One bracket has to hold both the foot of a steering column and the motor that drives it by toothed belt. The column leans 40° from vertical, top toward the rear. Datum: where its axis meets the motor's mounting plane, which is square to it.

The column's tube is 40 mm in diameter and runs on through the plane. The motor's axis is parallel, 85 mm to the vehicle's right and 86 mm up the plane, toward the front. The motor sits above the plane, with a 25 mm boss that reaches 32 mm below it and four M6 threads on a 52 mm square. It goes in after the column's tube, and the belt needs tensioning.

The frame offers a 25 mm square cross tube. Its vertical front face is 42 mm behind the datum, from 104 to 129 mm below it.

The belt pulls with about 900 N, 63 mm below the plane. Under a cowl; 20 a year.

Belt pull is the main load, and it acts between column and motor. With both on one plate the force closes inside the plate, and the cross tube only carries weight and steering torque. I use 6 mm S235, laser-cut and folded once, because it must be welded to the column's tube and to the frame.

The plate lies in the mounting plane. A 50° bend turns its rear edge into a vertical leg, 88 mm long, that reaches down over the cross tube's front face and is welded there. The bend's inside radius is 8 mm.

The column passes through a 40.3 mm hole. For the motor's boss I cut a 26 mm slot that is open at the plate's right edge, so the motor slides in from the side with the column's tube already in place. Its four screws have slots too, 6.6 mm wide with 3 mm of travel each way; toward the column, the boss meets the end of its own slot after 2.5 mm. Since the belt runs at about 45° to them, the shafts can move 2.1 mm apart and 1.7 mm closer.

The model, in FreeCAD:

```python
"""Motor plate. Holds the column's foot and the steering motor; its leg is welded to the frame's cross tube.

The origin is on the column's axis, 532 above the datum; x points to the vehicle's left, y down the plane toward the rear, z up the column."""

import math
import FreeCAD as App
import Part
from FreeCAD import Vector

POST = (25, 25, 2)
PLATE = 6
HAND_WHEEL_AT = (270, 650, 1082)
COLUMN_LEAN = 40
TUBE_D = 40
PLATE_AT = 532
STEERING_MOTOR_AT = (-85, -86)
DASH_Y = 375


def sin(degrees):
    return math.sin(math.radians(degrees))


def cos(degrees):
    return math.cos(math.radians(degrees))


def tan(degrees):
    return math.tan(math.radians(degrees))


def polar(radius, degrees, x=0, y=0):
    return x + radius * cos(degrees), y + radius * sin(degrees)


def folded(x, foot, knee, end, thickness, radius):
    """The section, at x, of a sheet with its top along y and its leg down from the knee; radius is the bend's inside."""
    outside = radius + thickness
    centre = (knee[0] - outside * tan((90 - COLUMN_LEAN) / 2), knee[1] - outside)
    angles = (COLUMN_LEAN, (COLUMN_LEAN + 90) / 2, 90)
    outer = [Vector(x, *polar(outside, a, *centre)) for a in angles]
    inner = [Vector(x, *polar(radius, a, *centre)) for a in reversed(angles)]
    foot_outer = Vector(x, *foot)
    foot_inner = Vector(x, *polar(-thickness, COLUMN_LEAN, *foot))
    end_outer = Vector(x, *end)
    end_inner = Vector(x, end[0], end[1] - thickness)
    edges = [
        Part.LineSegment(foot_outer, outer[0]),
        Part.Arc(*outer),
        Part.LineSegment(outer[2], end_outer),
        Part.LineSegment(end_outer, end_inner),
        Part.LineSegment(end_inner, inner[0]),
        Part.Arc(*inner),
        Part.LineSegment(inner[2], foot_inner),
        Part.LineSegment(foot_inner, foot_outer),
    ]
    return Part.Face(Part.Wire([e.toShape() for e in edges]))


def slot(x1, x2, y, radius):
    """A round-ended cutter through the plate, between two centres along x."""
    z = -PLATE_AT - PLATE
    a, b = Vector(x1, y - radius, z), Vector(x2, y - radius, z)
    c, d = Vector(x2, y + radius, z), Vector(x1, y + radius, z)
    edges = [
        Part.LineSegment(a, b),
        Part.Arc(b, Vector(x2 + radius, y, z), c),
        Part.LineSegment(c, d),
        Part.Arc(d, Vector(x1 - radius, y, z), a),
    ]
    return Part.Face(Part.Wire([e.toShape() for e in edges])).extrude(Vector(0, 0, PLATE))


x, y = STEERING_MOTOR_AT
knee = (DASH_Y - POST[0] - HAND_WHEEL_AT[1] + PLATE_AT * sin(COLUMN_LEAN)) / cos(COLUMN_LEAN)
section = folded(x - 42, polar(88, COLUMN_LEAN - 90, knee, -PLATE_AT), (knee, -PLATE_AT), (y - 42, -PLATE_AT), PLATE, 8)
plate = section.extrude(Vector(36 - (x - 42), 0, 0))
plate = plate.cut(Part.makeCylinder((TUBE_D + 0.3) / 2, PLATE, Vector(0, 0, -PLATE_AT - PLATE)))
plate = plate.cut(slot(x - 60, x + 2, y, 13))  # the motor slides in from the side
for a in (26, -26):
    for b in (26, -26):
        plate = plate.cut(slot(x + a - 3, x + a + 3, y + b, 3.3))  # slots to tension the belt

result = plate
Part.show(result)
```
